Job: the surface that a rider stands on, on a pallet truck's platform. It is glued, with an adhesive that stays elastic, to a 3 mm pressure-sensitive switching mat, which must still feel a foot (150 N) through it. A rider weighs up to 1,200 N.

Datum: x from the truck's centre line, y from the fork face toward the nose. The platform well is bounded by side plates at x = ±385.5 and walls at y = 246.4 and 690. The platform rests on rubber and sinks a few millimetres under a rider, so nothing on it may rub on the well.

Four button-head screws, 14 mm across and 4.4 mm high, stand on the steel floor below at x = ±290, y = 320 and 616. The switching mat has 22 mm holes round them. A fitter must get at them with the covering in place. Expect wet shoes and grit, indoors. 300 pieces yearly.

Rubber, 8 mm thick, grips a shoe and is soft enough to pass its weight to the switching mat. One stroke of a steel-rule die cuts outline and holes together, so the number of holes adds no work.

The mat is 765 x 436 mm with 10 mm corners. That leaves 3 mm at the side plates and about 4 at the walls, so it can sink with the platform without rubbing. The glue keeps it from creeping across those gaps underfoot.

Four 22 mm holes match those in the switching mat, and leave the screws free for a key. The heads end well below the walking surface, 11 mm above the steel.

The same hole is repeated in a grid of 13 by 6, at 58 and 59.2 mm, so that the screws fall on the pattern and a sole finds edges to grip. Grit will gather in the holes and has to be brushed or sucked out.

The part in CadQuery (millimetres):

```python
"""Mat."""

import cadquery as cq

T6 = 6.35
T10 = 9.53
HALF = 395
INNER = HALF - T10
WALL_Y = 240
BAY_Y = 690
MAT = 8
BUFFERS = [(x, y) for x in (-290, 290) for y in (320, 616)]


def floor_outline():
    front, back = WALL_Y + T6 + 4, BAY_Y - 4
    return cq.Workplane("XY").center(0, (front + back) / 2).rect(2 * (INNER - 3), back - front)


def make_mat():
    return (
        floor_outline()
        .extrude(MAT)
        .edges("|Z")
        .fillet(10)
        .faces(">Z")
        .workplane(origin=(0, (BUFFERS[0][1] + BUFFERS[1][1]) / 2, MAT))
        .rarray(BUFFERS[2][0] / 5, (BUFFERS[1][1] - BUFFERS[0][1]) / 5, 13, 6)
        .hole(2 * 11)
    )


result = make_mat()
```
